Three corners of a belt loop need a free-running pulley, which makes 450 a year. The belt is a T5 toothed belt, 25 mm wide, and its pitch line must turn on a radius of 28.65 mm, because a follower on the belt has to keep to a track of that radius. The pulley is pressed on a ground shaft seat of 12.04 mm, against a collar 13 mm ahead of the belt's middle. An arm of the follower crosses in front of the belt, 14 mm ahead of its middle, and reaches inside the pitch line; a fixed plate lies 15 mm behind. The belt's pull on a pulley reaches 530 N, and the direction reverses on every stroke, in a dry hall.

A pitch radius of 28.65 mm at 5 mm pitch means 2π × 28.65 / 5 = 36 teeth. That is a common size, so I saw the pulley from bought toothed aluminium bar, face it and ream the bore. Cutting teeth one pulley at a time would gain nothing.

The bar has an outside diameter of 56.45 mm and narrow tooth gaps, 2.96 mm wide, which keep the play small when the belt reverses.

The width is 26 mm: it carries the whole 25 mm belt and ends 13 mm ahead of its middle, 1 mm short of the follower's arm. For the same reason there are no flanges, since a front flange would stand in the arm's way. The belt must be kept in line elsewhere.

The 12 mm bore gives 0.04 mm of interference on the seat. It has a 0.5 mm lead-in at both ends, so the pulley can be pressed on either way round.

The part in FreeCAD (millimetres):

```python
"""Idler pulley."""

import FreeCAD as App
import Part
from FreeCAD import Vector
from math import radians, tan

LEAD_IN = 0.5
TEETH, PULLEY_W, PULLEY_BORE = 36, 26, 12
PULLEY_D, GAP_W, GAP_DEPTH, GAP_FLANK, GAP_R = 56.45, 2.96, 1.4, 25, 0.4  # toothed bar with the close gap SE
ORIGIN, Z_AXIS = Vector(0, 0, 0), Vector(0, 0, 1)


def seat(shape, d, depth):
    """A bored or reamed hole with a lead-in."""
    shape = shape.cut(Part.makeCylinder(d / 2, depth, Vector(0, 0, -depth / 2)))
    for side in (1, -1):
        shape = shape.cut(Part.makeCone(d / 2 + LEAD_IN, d / 2, LEAD_IN,
                                        Vector(0, 0, side * depth / 2), Vector(0, 0, -side)))
    return shape


def tooth_gap():
    z = -PULLEY_W / 2 - 1  # runs out 1 mm past each end
    flank = [(PULLEY_D / 2 + up, GAP_W / 2 + up * tan(radians(GAP_FLANK))) for up in (1, -GAP_DEPTH)]
    points = [Vector(x, y, z) for x, y in flank] + [Vector(x, -y, z) for x, y in reversed(flank)]
    gap = Part.Face(Part.makePolygon(points + points[:1])).extrude(Vector(0, 0, -2 * z))
    root = [e for e in gap.Edges if abs(e.CenterOfMass.z) < 0.01 and e.CenterOfMass.x < PULLEY_D / 2]
    return gap.makeFillet(GAP_R, root)


gap = tooth_gap()
start_angle = 180 / TEETH
gaps = [gap.rotated(ORIGIN, Z_AXIS, start_angle + i * 360 / TEETH) for i in range(TEETH)]

# the seam of the cylinder lies in a tooth gap
pulley = Part.makeCylinder(PULLEY_D / 2, PULLEY_W, Vector(0, 0, -PULLEY_W / 2))
pulley = pulley.rotated(ORIGIN, Z_AXIS, start_angle).cut(gaps)

result = seat(pulley, PULLEY_BORE, PULLEY_W)
Part.show(result)
```
